- Job: the outer cover of a window-cleaning robot. It also anchors the grip and the safety cord.
- Datum: glass at z = 0, robot's middle at x = y = 0, y forward.
- Below: six chassis towers with seats at z = 56, at (±101, 50), (±101, −56) and (±32, −102). Fan motor, 44 mm across, up to z = 63.5 at (0, 12.5). Two track motors, 28 mm across, lie along y and reach up to z = 64.1: at x = 91.5 from y = −16 to 29, and at x = −91.5 from y = −51 to −6. A circuit board between y = −93 and −39 has plugs up to z = 55.4, with leads over them.
- Bumpers slide 3 mm under the cover, with tops at z = 48. Between y = −39 and 77 the sides are otherwise open.
- Above: a 2 mm trim panel, 223 × 228 mm, flush at z = 70. An opening in it takes the grip's plinth, 84 × 201 mm, which stands on the deck and is hollow up to z = 73. Stubs of moulding gates under panel and plinth, at (0, 115) and (41, 0), need 0.6 mm. Grip screws of 2.9 mm at (±8.5, 53) and (±9.5, −85).
- Cord stop at (0, −85): 11 mm shoulder, 7 mm neck, pulling 800 N in a fall, up to 64° toward −y. Its keeper has screws at y = −75 and −95 and lies at z = 57.6.
- A plug of 12 × 4.5 mm passes near (11, −76).
- Grip pull: 100 N.
- Stay within x = ±125, y = −124 to 130.
- 30,000 a year, damp use.

The cover has to clear the fan and track motors and carry a fall. ABS, injection moulded, gives skin, bosses and ribs in one piece at 30,000 a year.

The deck lies from z = 65.6 to 68, which is 2.1 mm over the fan motor and 1.5 mm over the track motors, and leaves a 2 mm recess for the trim panel. The side walls are about 2.5 mm thick. The lower edge stays at z = 48.6, just over the bumpers, and drops to z = 9 on both sides to close the gap between them.

The cord's shoulder bears round a 7.3 mm hole: 800 N on 53 mm² is 15 MPa. Sideways, 720 N on about 7 × 4 mm is 26 MPa. Ribs 2.4 mm thick and 7.6 mm deep form a grid from there to the two rear screw bosses. Two deep ribs flank the front grip screws, and shallower ones, 3.5 mm deep, spread the grip's pull over the deck.

A 13 × 6 mm slot passes the plug. The keeper's bosses carry almost none of a fall. The sums above leave out bending, so the deck and ribs round the stop and the two rear screw bosses are the likely weak points, and a drop test must prove them.

The deep ribs reach down to z = 58, and the leads have to keep clear of them. The supply lead, as laid now, comes from the side, arches over its plug up to z = 63 and runs 5 mm into the rib at x = −19.6, and a notch for it would leave at most 2.6 mm of that rib's 7.6. The ribs therefore stay whole, and the wiring's designer is asked to lay this lead to its plug from the middle, rising at about (−11, −84), inside that rib. The three thinner leads that cross the ribs are to pass under them, below z = 58: they are 2 mm thick, and their plugs end at z = 53.6, which leaves 4.4 mm. None of these four leads has been laid anew yet, and this must be done before the cover is made.

The model, in CadQuery:

```python
"""Upper shell."""

import math
import cadquery as cq

WALL = 2.4
DRAFT = 1.0
RIB_DRAFT = 0.6
INSIDE_ROUND = 0.7
PILOT = 2.4
CLEAR = 3.2
BOSS = 6.2
SHELL_PLAN = (120.6, 125, 35.5, -120.5, 209, 76)
PLINTH_PLAN = (42, 100, 15, -100.5, 70, 30)
SHELL_EDGE, SHELL_CREASE, SHELL_TOP, SHELL_BEVEL, SHELL_ROUND = 48.6, 55, 70, 17, 5
DECK_TOP, DECK_UNDER = 68, 65.6
PANEL_INSET = 8.9
SIDE_PANEL = [(-49, SHELL_EDGE, 0), (-43, 44, 12), (-35, 9, 2), (60, 9, 2), (71, 43, 25), (79, SHELL_EDGE, 0)]
SHELL_SCREWS = [(m * x, y) for x, y in ((101, 50), (101, -56), (32, -102)) for m in (1, -1)]
SHELL_SEAT = 56
FRONT_LEG_SCREWS, REAR_LEG_SCREWS = [(8.5, 53), (-8.5, 53)], [(9.5, -85), (-9.5, -85)]
CORD_Y = REAR_LEG_SCREWS[0][1]
STOP_D = 11
STOP_L = 8
STOP_NECK = 7
CORD_CLAMP_Z = DECK_UNDER - STOP_L
CORD_SCREWS = [(0, CORD_Y + m * 10) for m in (1, -1)]
WEB = 1.6


def plan(sizes, inset=0, z=0):
    """The robot's D outline: straight front and sides, round corners, arched tail."""
    half, front, front_r, tail, tail_r, rear_r = (v + k * inset for v, k in zip(sizes, (-1, -1, -1, 1, -1, -1)))
    cx = half - rear_r
    cy = tail + tail_r - math.sqrt((tail_r - rear_r) ** 2 - cx**2)
    reach = tail_r / (tail_r - rear_r)
    tx, ty = cx * reach, tail + tail_r + (cy - tail - tail_r) * reach
    return (
        cq.Workplane("XY", origin=(0, 0, z))
        .moveTo(front_r - half, front)
        .lineTo(half - front_r, front)
        .tangentArcPoint((half, front - front_r), relative=False)
        .lineTo(half, cy)
        .tangentArcPoint((tx, ty), relative=False)
        .threePointArc((0, tail), (-tx, ty))
        .tangentArcPoint((-half, cy), relative=False)
        .lineTo(-half, front - front_r)
        .tangentArcPoint((front_r - half, front), relative=False)
        .close()
    )


def prism(sizes, inset, z0, z1, draft=DRAFT):
    """The outline at z0, narrowing by its draft toward z1."""
    narrowing = abs(z1 - z0) * math.tan(math.radians(draft))
    wires = [plan(sizes, inset, z0).val(), plan(sizes, inset + narrowing, z1).val()]
    return cq.Workplane(obj=cq.Solid.makeLoft(wires, True))


def pegs(places, d, z0, z1, draft=DRAFT):
    """Round posts, d across at z0, narrowing by their draft toward z1."""
    height, origin, up = abs(z1 - z0), cq.Vector(0, 0, 0), cq.Vector(0, 0, math.copysign(1, z1 - z0))
    if draft:
        post = cq.Solid.makeCone(d / 2, d / 2 - height * math.tan(math.radians(draft)), height, origin, up)
    else:
        post = cq.Solid.makeCylinder(d / 2, height, origin, up)
    return cq.Workplane().newObject([post.moved(cq.Location(cq.Vector(x, y, z0))) for x, y in places])


def rib(x0, x1, y0, y1, depth, draft=DRAFT):
    """A rib under the deck, narrowing by its draft downward."""
    length, width, t = x1 - x0, y1 - y0, depth * math.tan(math.radians(draft))
    under_deck = cq.Plane(origin=(x0, y0, DECK_UNDER), xDir=(1, 0, 0), normal=(0, 1, 0))
    return cq.Workplane(under_deck).wedge(length, depth, width, t, t, length - t, width - t, centered=False).val()


def pilot(body, places, z0, z1, d=PILOT):
    """Cored holes for screws that form their own thread, with a lead-in."""
    body = body.cut(pegs(places, d, z0, z1, RIB_DRAFT))
    return body.cut(pegs(places, d + 0.6, z0, z0 + math.copysign(0.4, z1 - z0), 40))


def is_inside_corner(solid, edge):
    """Whether two faces meet at the edge in a sharp inside corner."""
    faces = edge.ancestors(solid, "Face").Faces()
    if len(faces) != 2:
        return False
    middle = edge.positionAt(0.5)
    a, b = (face.normalAt(middle) for face in faces)
    return a.cross(b).Length > 0.4 and solid.isInside(middle + (a - b) * 0.05)


ORIGIN = [(0, 0)]
GATE_PAD = 7  # under the plinth
GATE_SINK = 0.6
PANEL_GATE = 8
PLINTH_GATE = 5
DECK_RIB_Y, ANCHOR_RIB_X = -64, 19.6


def shell_body(wall, top):
    """The shell's outside, or with a wall the room under it."""
    return (
        prism(SHELL_PLAN, wall * 1.05, SHELL_CREASE, top, SHELL_BEVEL)
        .faces(">Z")
        .edges()
        .fillet(INSIDE_ROUND if wall else SHELL_ROUND)
        .union(prism(SHELL_PLAN, wall * 1.05, SHELL_CREASE, 5 - wall, -RIB_DRAFT))
    )


def shell_edge(half=140):
    """All that lies above the shell's lower edge: a narrow band, and a side panel left and right."""
    corners = [(-150, 90), (-150, SHELL_EDGE), *((y, z) for y, z, r in SIDE_PANEL), (150, SHELL_EDGE), (150, 90)]
    band = cq.Workplane("YZ", origin=(-half, 0, 0)).polyline(corners).close().extrude(2 * half)
    for y, z, r in SIDE_PANEL:
        if r:
            band = band.edges(cq.selectors.NearestToPointSelector((0, y, z))).fillet(r)
    return band


def anchor_ribs():
    """A grid round the cord's stop, which leads its pull to the shell's rear screws."""
    (screw_x, screw_y), boss_y = SHELL_SCREWS[4], CORD_SCREWS[1][1]
    depth = DECK_UNDER - CORD_CLAMP_Z - 0.4
    lateral = [
        rib(-half, half, y - WALL / 2, y + WALL / 2, depth, RIB_DRAFT)
        for half, y in ((screw_x, DECK_RIB_Y), (screw_x, boss_y), (screw_x + 24, screw_y))
    ]
    lengthwise = [
        rib(m * x - WALL / 2, m * x + WALL / 2, y, DECK_RIB_Y + WALL / 2, depth, RIB_DRAFT)
        for x, y in ((ANCHOR_RIB_X, screw_y), (screw_x, screw_y - 8))
        for m in (1, -1)
    ]
    return lateral + lengthwise


def gate(x, y, length, width, angle=0):
    """A sunk slot in the deck, whose end centres lie length apart."""
    t = 2 * GATE_SINK * math.tan(math.radians(DRAFT))
    return (
        cq.Workplane("XY", origin=(x, y, DECK_TOP))
        .slot2D(length + width, width, angle)
        .workplane(offset=-GATE_SINK)
        .slot2D(length + width - t, width - t, angle)
        .loft(ruled=True)
    )


shell = shell_body(0, SHELL_TOP).cut(shell_body(WALL, DECK_UNDER)).intersect(shell_edge())
shell = shell.cut(plan(SHELL_PLAN, PANEL_INSET - 0.3, DECK_TOP).extrude(SHELL_TOP - DECK_TOP))
shell = shell.union(pegs(SHELL_SCREWS, BOSS + 0.3, DECK_UNDER, SHELL_SEAT))
# A fall pulls the cord's stop against the deck, between the handle's rear screws; deep ribs lead on to the shell's
shell = shell.union(pegs(CORD_SCREWS, BOSS + 0.3, DECK_UNDER, CORD_CLAMP_Z))
shell = shell.union(cq.Workplane().newObject(anchor_ribs()))

solid = shell.solids().val()
corners = [
    e
    for e in solid.Edges()
    if e.Length() > 0.01
    and (abs(e.positionAt(0.5).z - DECK_UNDER) < 0.01 or abs(e.tangentAt(0.5).z) > 0.9 and e.Length() > 3)
    and is_inside_corner(solid, e)
]
shell = shell.newObject(corners).fillet(INSIDE_ROUND)

# Ribs that carry the handle's load across the deck
ribs = [rib(m * 27 - 0.7, m * 27 + 0.7, DECK_RIB_Y, 104, 3.5) for m in (1, -1)]
ribs.append(rib(-88, 88, DECK_RIB_Y - 0.7, DECK_RIB_Y + 0.7, 3.5))
shell = shell.union(cq.Workplane().newObject(ribs))
webs = [
    rib(-94 - WEB / 2, 94 + WEB / 2, y - WEB / 2, y + WEB / 2, DECK_UNDER - CORD_CLAMP_Z, RIB_DRAFT)
    for y in (FRONT_LEG_SCREWS[0][1] + m * 9 for m in (1, -1))
]
shell = shell.union(cq.Workplane().newObject(webs))

shell = pilot(shell, SHELL_SCREWS, SHELL_SEAT, DECK_UNDER)
shell = pilot(shell, CORD_SCREWS, CORD_CLAMP_Z, DECK_UNDER)
shell = shell.union(pegs([(0, CORD_Y)], STOP_D, DECK_TOP, SHELL_TOP))
shell = shell.cut(pegs([(0, CORD_Y)], STOP_NECK + 0.3, DECK_UNDER, SHELL_TOP, RIB_DRAFT))
shell = shell.union(pegs(ORIGIN, GATE_PAD, DECK_TOP, SHELL_TOP, 0))
shell = shell.cut(pegs(ORIGIN, GATE_PAD - 3, DECK_UNDER, DECK_TOP - 0.5, 0))
shell = shell.cut(gate(0, SHELL_PLAN[1] - PANEL_INSET - 1.2, PANEL_GATE, 2.8))
shell = shell.cut(gate(PLINTH_PLAN[0] - 0.8, 0, PLINTH_GATE, 3.2, 90))

lead_way = (
    cq.Workplane("XY", origin=(11, -76.5, DECK_UNDER))
    .rect(13, 6)
    .extrude(DECK_TOP - DECK_UNDER)
    .edges("|Z")
    .fillet(2)
)
shell = shell.cut(lead_way)
shell = shell.cut(pegs(FRONT_LEG_SCREWS + REAR_LEG_SCREWS, CLEAR, DECK_TOP, DECK_UNDER, 0))

result = shell
```
